- A lift-out tray for 20 sample cassettes, which a robot picks from above.
- Origin: on the first row's centre line, 152 mm left of the cabinet's middle; x right, y rearward.
- Cassettes: foot 55.5 mm across and 5.5 deep, under a body of 58. Five rows 58.46 apart. Rows 1, 3 and 5 at x = -84.4, -16.9, 50.6 and 118.1; rows 2 and 4 at x = -118.1, -50.6, 16.9 and 84.4.
- Supports: six pins with 10 mm shoulders, 8 mm over the deck, and 6 mm spigots, at (-50.6, -24), (-50.6, 257.8), (84.4, -24), (84.4, 257.8), (-84.4, 155.9) and (84.4, 97.4).
- Another tray begins at x = 154; a sample lock at y = 316.
- Load: up to 0.66 kg a cassette.
- Lifted out by hand and wiped. 150 a year.

Twenty round holes in a flat plate are laser work, and stainless steel 304 wipes clean without a coating. Anodised 6061 would wipe clean too, but it is too light to stay down on the pins, as the last two paragraphs show. Holes of 56 mm guide the foot and leave a 1 mm ledge under the body.

The full load is 20 x 0.66 x 9.81 = 130 N, and the tray itself adds 16 N. Across a row only 302 - 4 x 56 = 78 mm of metal remain. At 5 mm thick, and on the end pins alone, that would see 16 MPa and sag less than 0.3 mm; the middle pins reduce both.

Six tight holes would jam. One hole of 6.2 locates the tray, and a slot 7.6 long behind it stops it turning. The other four are 7 mm and only let the spigots through.

In aluminium the tray would fail in one way: with the heaviest samples only along one side edge, it would tilt on its pins. The left edge is the worse. Four cassettes of 6.5 N there stand 29, 51, 7 and 30 mm outside the line from the front left pin to the middle left one, and pull that edge down with 6.5 x 117 = 760 N mm. An aluminium tray's own 0.56 kg holds against them with only 5.5 x 75 = 410 N mm.

So the tray is cut from 5 mm stainless steel 304. At 1.65 kg it holds with 16 x 75 = 1200 N mm, and is still easily lifted out.

CAD program (build123d, mm):

```python
"""Left tray."""

import math
from build123d import *

SIDES = (-1, 1)
CUT = Mode.SUBTRACT
PITCH = 67.5
ROW = PITCH * math.sin(math.radians(60))
FIRST_ROW = 48
TRAY_FRONT = 15.5
TRAY_W = 300
TRAY_T = 5  # stainless steel 304; in aluminium the tray would be light enough to tip on its pins
TRAY_HOLE = 56
LEFT_ROWS = 5
TRAY_PIN, TRAY_PIN_PLAY, TRAY_SLOT, TRAY_PIN_CLEAR = 6, 0.2, 7.6, 7  # one hole and one slot locate each tray; its other pins only carry it, in ISO 273 coarse holes


def place_of(row, column):
    return (column - 1.25 - 0.5 * (row % 2)) * PITCH, row * ROW


def tray_pins(rows):
    """Four at the ends; those between the places carry the tray's middle, and let it fit one way round only."""
    between = [(s * 1.25 * PITCH, (row + (s < 0) + 2 / 3) * ROW) for row in range(1, rows - 2, 2) for s in SIDES]
    return [(x * PITCH, y) for x in (-0.75, 1.25) for y in (-24, (rows - 1) * ROW + 24)] + between


def outline(plane, points, r=0):
    with BuildSketch(plane) as sketch:
        with BuildLine():
            Polyline(points, close=True)
        make_face()
        if r:
            fillet(sketch.vertices(), r)
    return sketch.sketch


def oblong(plane, x, y, r):
    return outline(plane, [(x[0], y[0]), (x[1], y[0]), (x[1], y[1]), (x[0], y[1])], r)


def tray(x, y, places, pins):
    """The first pin locates it; the second stands straight behind the first, in a slot."""
    with BuildPart() as plate:
        with BuildSketch():
            add(oblong(Plane.XY, x, y, 4))
            with Locations(*places):
                Circle(TRAY_HOLE / 2, mode=CUT)
            with Locations(pins[0]):
                Circle((TRAY_PIN + TRAY_PIN_PLAY) / 2, mode=CUT)
            with Locations(pins[1]):
                SlotOverall(TRAY_SLOT, TRAY_PIN + TRAY_PIN_PLAY, 90, mode=CUT)
            with Locations(*pins[2:]):
                Circle(TRAY_PIN_CLEAR / 2, mode=CUT)
        extrude(amount=TRAY_T)
    return plate.part


rows = LEFT_ROWS

edge = FIRST_ROW - TRAY_FRONT

result = tray((-TRAY_W / 2, TRAY_W / 2 + 2), (-edge, (rows - 1) * ROW + edge + 3), [place_of(r, c) for r in range(rows) for c in range(4)], tray_pins(rows))
```
